The robot's nose has rough ports for cameras and lamps in its plastic wall. Design the outer piece that covers them, keeps rain out and looks like one dark visor. Fifty a year. In plan the wall runs in a bow of 534 mm radius over 45°, then a corner of 95 mm radius over 68° on each side, then straight back. It leans inward by 1.2° toward the bottom. Heights count down from the skirt of the deck above, which nothing may touch. Four camera noses, 24 mm across, come through 28 mm down: two at 6.5° either side of the bow's middle, two in the middle of the corners. Each nose is part of a bracket that is bonded behind the wall once this piece is on, and so shuts its port. Two lamp lenses, 70 x 14 mm with 2 mm corners and 3 mm thick, sit 23 mm down at 13.5° either side. The ports round each lamp reach 38.5 mm from its middle. The wall should get no further holes.

One strip without joints gives the rain no way in between the ports. Acrylic takes a gloss, weathers well and bends cleanly when hot, so the strip is laser-cut flat with all its openings and then bent three times, once for the bow and once for each corner.

It is 3 mm thick and 53 mm high, and starts 1 mm under the deck's skirt. It stands upright on a leaning wall: it touches near the top and leaves about 1.1 mm at the bottom, which the adhesive fills.

The camera holes are 25 mm, 0.5 mm clear of the noses all round. The lamp openings are 70.4 x 14.4 mm, so the lenses drop in flush with 0.2 mm for glue. The ports reach further than the lenses, and the band covers what is left. Its ends run 19 mm past the corners onto the straight sides.

The model, in CadQuery:

```python
"""Front band. The solid's z = 0 is its lower edge, 54 mm under the deck's skirt, and the front looks toward -y.

The heights below count up from the ground, where the skirt is at 690. The tub is the plastic wall behind the band."""

import math
import cadquery as cq

CORNER_X, CORNER_Y, CORNER_R, BOW = 167, 250, 95, 33  # centres of the corners; how far the ends bow out beyond them
TUB_TOP = 702
DRAFT = 1.2
BAND_LOW = 636
BAND_H = 53
BAND_END = 231
BAND_T = 3
CAMERA_Z = 662
CAMERA_PORT_D = 25
FRONT_CAMERA, FRONT_LAMP = 6.5, 13.5  # degrees round the bow
LAMP_Z, LENS_L, LENS_H = 667, 70, 14


def sin(degrees):
    return math.sin(math.radians(degrees))


def cos(degrees):
    return math.cos(math.radians(degrees))


def tan(degrees):
    return math.tan(math.radians(degrees))


def polar(radius, degrees):
    return radius * cos(degrees), radius * sin(degrees)


BOW_R = (CORNER_X**2 + BOW**2) / (2 * BOW) + CORNER_R
BOW_Y = CORNER_Y + BOW + CORNER_R - BOW_R
CORNER_ANGLE = 90 - 2 * math.degrees(math.atan(BOW / CORNER_X))
BAND_IN = 0.02 - (TUB_TOP - BAND_LOW - BAND_H) * tan(DRAFT)


def plan_end(out):
    """The points of the three arcs of the front end of the body's plan, offset outward."""
    r = CORNER_R + out
    corner = [(CORNER_X + u, -CORNER_Y - v) for u, v in (polar(r, CORNER_ANGLE * k / 2) for k in range(3))]
    return [*corner, (0, -(CORNER_Y + BOW + r)), *[(-u, v) for u, v in corner[::-1]]]


def upright(centre, radius, heading, z):
    """A workplane on the band's inside: z points level out of the band, y up."""
    u, v = polar(radius + BAND_IN, heading)
    return cq.Workplane(
        cq.Plane(
            origin=(centre[0] + u, centre[1] + v, z - BAND_LOW),
            xDir=(-sin(heading), cos(heading), 0),
            normal=(*polar(1, heading), 0),
        )
    )


def on_bow(angle, z):
    return upright((0, -BOW_Y), BOW_R, angle - 90, z)


def on_corner(side, z):
    heading = side * (90 - CORNER_ANGLE / 2) - 90
    return upright((side * CORNER_X, -CORNER_Y), CORNER_R, heading, z)


SIDES = (1, -1)  # front left, front right
CAMERAS = [on_bow(side * FRONT_CAMERA, CAMERA_Z) for side in SIDES] + [on_corner(side, CAMERA_Z) for side in SIDES]
LAMPS = [on_bow(side * FRONT_LAMP, LAMP_Z) for side in SIDES]

outer = plan_end(BAND_IN + BAND_T)
inner = plan_end(BAND_IN)[::-1]

band = cq.Workplane("XY").moveTo(inner[-1][0], -BAND_END)
for points in (outer, inner):
    band = (
        band.lineTo(points[0][0], -BAND_END)
        .lineTo(*points[0])
        .threePointArc(points[1], points[2])
        .threePointArc(points[3], points[4])
        .threePointArc(points[5], points[6])
        .lineTo(points[6][0], -BAND_END)
    )
band = band.close().extrude(BAND_H)

for place in CAMERAS:
    band = band.cut(place.circle(CAMERA_PORT_D / 2).extrude(2 * BAND_T, both=True))

lens_pocket = cq.Sketch().rect(LENS_L + 0.4, LENS_H + 0.4).vertices().fillet(2.2)
for place in LAMPS:
    band = band.cut(place.placeSketch(lens_pocket).extrude(2 * BAND_T, both=True))

result = band
```
